- A folding propeller blade swings on this piece, which stands round the blade's bolt.
- The bolt is M5. It passes a top plate and screws into the propeller hub, and it must be fully tightened while the blade stays free to turn.
- Stack between hub and top plate: a nylon washer 1 mm thick, the blade's eye 10 mm thick, a second 1 mm washer, and a wave spring that gives the right friction at a height of 1.2 mm.
- The top plate also lies on the hub's middle block, which stands 13.2 mm above the face that the bush stands on.
- Bores: eye and washers 10 mm, spring 10.2 mm.
- Load: the blade pulls sideways with 2.35 kN at 3,600 rpm.
- The blade folds and opens on every outing, in grit and farm chemicals.
- 3,600 pieces a year.

A tight bolt and a free blade call for a spacer that takes the clamping force itself. Its length is the stack: 1 + 10 + 1 + 1.2 = 13.2 mm. Shorter, and the bolt would squeeze the spring harder and stiffen the blade; longer, and the friction would drop. The hub's block is just as high, so the top plate lies flat on block and bush; whoever changes one length must change the other: over a shorter bush the bolt bends the plate, and on a longer one the plate stands clear of the block.

The outside is 9.75 mm, which leaves 0.25 mm in the eye for grit and for swelling of a plastic blade. The pull bears on 9.75 × 10 mm, so 2,350 / 97.5 = 24 MPa. The bore is 5.1 mm, close on the bolt, so the blade's centre stays put and the rotor stays in balance.

Stainless 303 stands the chemicals and cuts cleanly. The bush is drilled, turned and parted off from bar, then tumbled so that no burr scores the eye, and passivated.

The part in CadQuery (millimetres):

```python
"""Pivot bush."""

import cadquery as cq

ROOT_T = 10
SHIM_T = 1
YOKE_T = 8
BUSH_D, WAVE_GAP = 10, 1.2  # the bolt is tight on the bush; a wave spring sets the blade's friction
BLOCK_TOP = YOKE_T + ROOT_T + 2 * SHIM_T + WAVE_GAP


def make_ring(bore, d, thickness):
    return cq.Workplane("XY").circle(d / 2).circle(bore / 2).extrude(thickness)


BUSH = (5.1, BUSH_D - 0.25, BLOCK_TOP - YOKE_T)

result = make_ring(*BUSH)
```
